A 12 kV circuit breaker on a truck is cranked in and out by a screw whose front end turns in a cross beam, a steel tube 40 high, 25 deep and 2 thick; we need the bearing body for the middle of this tube, 3,000 a year. It holds two dry flanged bushes for the screw's 16 mm journal, each 18 outside with a body 11 long and a flange 24 x 1, and their thrust faces must lie 1.5 and 28 in front of the tube's rear face. The screw's shoulder, 22 across, bears on the rear bush and a collar of 25 on the front one, while the truck closes flat against the tube's rear face; a stalled crank puts 7.2 kN along the screw, either way (25 N m on a lead of 10 mm, at an assumed 46 % efficiency).

The tube's walls are only 2 mm thick, too thin to seat a bush, so a solid body passes through both and takes the thrust into both. It is turned from S235 bar, 29.9 across and 27 long, and welded in; S235 welds readily.

The rear end is flush, because the truck closes against it. A recess 25 across and 2.5 deep there takes the bush's flange and the screw's shoulder, with 1.5 of room round the shoulder. The front end stands 2 proud of the tube and puts the front thrust face at 28.

The 18 mm bore is 24.5 long: two bush bodies of 11, with 2.5 between them. Its mouths open to 19, so the screw's shoulder of 22 presses the rear flange on a ring of 97 mm², and 7,200 / 97 = 74 MPa. The bore is reamed after welding, since the heat would otherwise leave it out of round, and it is masked when the beam is zinc plated.

CAD program (build123d, mm):

```python
"""Beam boss. It is welded into both walls of the beam; the rear bush's flange and the screw's shoulder lie in its recess.
Its front end lies on z = 0, and z runs to the rear: the beam's rear face is at z = 27."""

from math import acos, sin, tan
from build123d import *

UP = (Align.CENTER, Align.CENTER, Align.MIN)
JOURNAL_D = 16
BOSS_X, BOSS_D, BOSS_RECESS = -27, 30, (25, 2.5)


def outline(*corners):
    """A closed outline through corners (u, v), or (u, v, radius) where one is rounded."""
    points, runs = [Vector(*c[:2]) for c in corners], []
    for k, c in enumerate(corners):
        p = points[k]
        if len(c) < 3:
            runs.append((p,))
            continue
        back, on = (points[k - 1] - p).normalized(), (points[(k + 1) % len(points)] - p).normalized()
        half = acos(back.dot(on)) / 2
        leg, rise = c[2] / tan(half), c[2] / sin(half) - c[2]
        runs.append((p + back * leg, p + (back + on).normalized() * rise, p + on * leg))
    if sum(a.cross(b).Z for a, b in zip(points, points[1:] + points[:1])) < 0:
        runs = [run[::-1] for run in runs[::-1]]
    with BuildSketch() as sketch:
        with BuildLine():
            for run, following in zip(runs, runs[1:] + runs[:1]):
                if len(run) == 3:
                    ThreePointArc(*run)
                if (following[0] - run[-1]).length > 1e-6:
                    Line(run[-1], following[0])
        make_face()
    return sketch.sketch


def half_section(*corners):
    """Corners (radius, z) of a round piece."""
    return Plane.XZ * outline(*corners)


def bore_section(d, z0, z1, lead=0.4):
    """A bore with a lead-in at each end."""
    r = d / 2
    return half_section((0, z0), (r + lead, z0), (r, z0 + lead), (r, z1 - lead), (r + lead, z1), (0, z1))


bore = JOURNAL_D + 2

recess, deep = BOSS_RECESS
with BuildPart() as boss:
    Cylinder(BOSS_D / 2 - 0.05, -BOSS_X, align=UP)
    chamfer(boss.edges().filter_by(GeomType.CIRCLE), 0.5)
    with Locations((0, 0, -BOSS_X)):
        Hole(recess / 2, deep)
    revolve(bore_section(bore, 0, -BOSS_X - deep, (JOURNAL_D + 3 - bore) / 2), Axis.Z, mode=Mode.SUBTRACT)

result = boss.part
```
